A 4 kW motor at 1,440 rpm drives a compressor through two SPA V-belts. The large wheel has a datum diameter of 354.5 mm and should turn at 550 to 600 rpm. We need the small wheel, 400 times a year. Distances count from the shoulder of the motor's shaft, which is 28 mm thick and 60 mm long. Its 8 mm wide key lies at 5–55 mm and rises to 17 mm from the axis. The belts run at 39.5 and 54.5 mm. Guard wires pass round the shaft as far as 9 mm out. Starting torque can reach 80 Nm, and the wheel must not creep along the shaft.

A datum diameter of 140 mm gives 1,440 × 140 / 354.5 = 569 rpm. The outside is then 145.5 mm, with two 38° grooves 15 mm apart in a 36 mm rim.

The belts run far out on the shaft, so a 56 mm hub reaches back towards the motor. It starts 12 mm from the shoulder, 3 mm clear of the guard wires, and puts 43 mm of the key to work. At 80 Nm the key's flank bears 5,700 N / (43 × 3) = 44 MPa, which grey iron takes easily.

An M8 set screw in the hub presses on the key and stops the pulley from creeping. It sits beside the rim, where a hex key reaches it.

The blank is sand cast, as nearly half of a solid bar of this size would become chips. Bore and grooves are turned true to each other, and the keyway is broached.

CAD program (CadQuery, mm):

```python
"""Motor pulley. z = 0 is the middle of the rim, 47 mm from the shoulder of the motor's shaft; z points away from the motor."""

from math import radians, tan
import cadquery as cq

M8 = (8, 1.25)
KEY = (8, 7, 32)
PULLEY_D, PULLEY_W, PULLEY_HUB, PULLEY_Y = 145.5, 36, 56, 174  # datum diameter 140; PULLEY_Y and BELT_Y are places along the shaft, whose shoulder is at 162
BELT_W = 12.9
GROOVE_H = 13.8
GROOVE_ANGLE = 38
BELT_Y = (201.5, 216.5)
RIM_Y = sum(BELT_Y) / 2
MOTOR_SHAFT = (28, 60)


def vee(radius, middle, depth=GROOVE_H):
    """The section of a belt or its groove, as (r, z)."""
    low = BELT_W / 2 - depth * tan(radians(GROOVE_ANGLE / 2))
    return [
        (radius, middle - BELT_W / 2),
        (radius - depth, middle - low),
        (radius - depth, middle + low),
        (radius, middle + BELT_W / 2),
    ]


GROOVES = [y - RIM_Y for y in BELT_Y]
PULLEY_KEYWAY = MOTOR_SHAFT[0] / 2 + 3.3

PULLEY_BACK = PULLEY_Y - RIM_Y
SET_SCREW_Z = PULLEY_BACK + 7

profile = [
    (MOTOR_SHAFT[0] / 2, PULLEY_BACK),
    (PULLEY_HUB / 2, PULLEY_BACK),
    (PULLEY_HUB / 2, -PULLEY_W / 2),
    (PULLEY_D / 2, -PULLEY_W / 2),
]
for z in GROOVES:
    profile += vee(PULLEY_D / 2, z)
profile += [(PULLEY_D / 2, PULLEY_W / 2), (MOTOR_SHAFT[0] / 2, PULLEY_W / 2)]

keyway = cq.Workplane("XY").box(PULLEY_KEYWAY, KEY[0], 200, centered=(False, True, True))
set_screw = cq.Workplane("YZ", origin=(0, 0, SET_SCREW_Z)).circle(M8[0] / 2).extrude(PULLEY_HUB)

result = (
    cq.Workplane("XZ")
    .polyline(profile)
    .close()
    .revolve(360, (0, 0, 0), (0, 1, 0))
    .cut(keyway)
    .cut(set_screw)
)
```
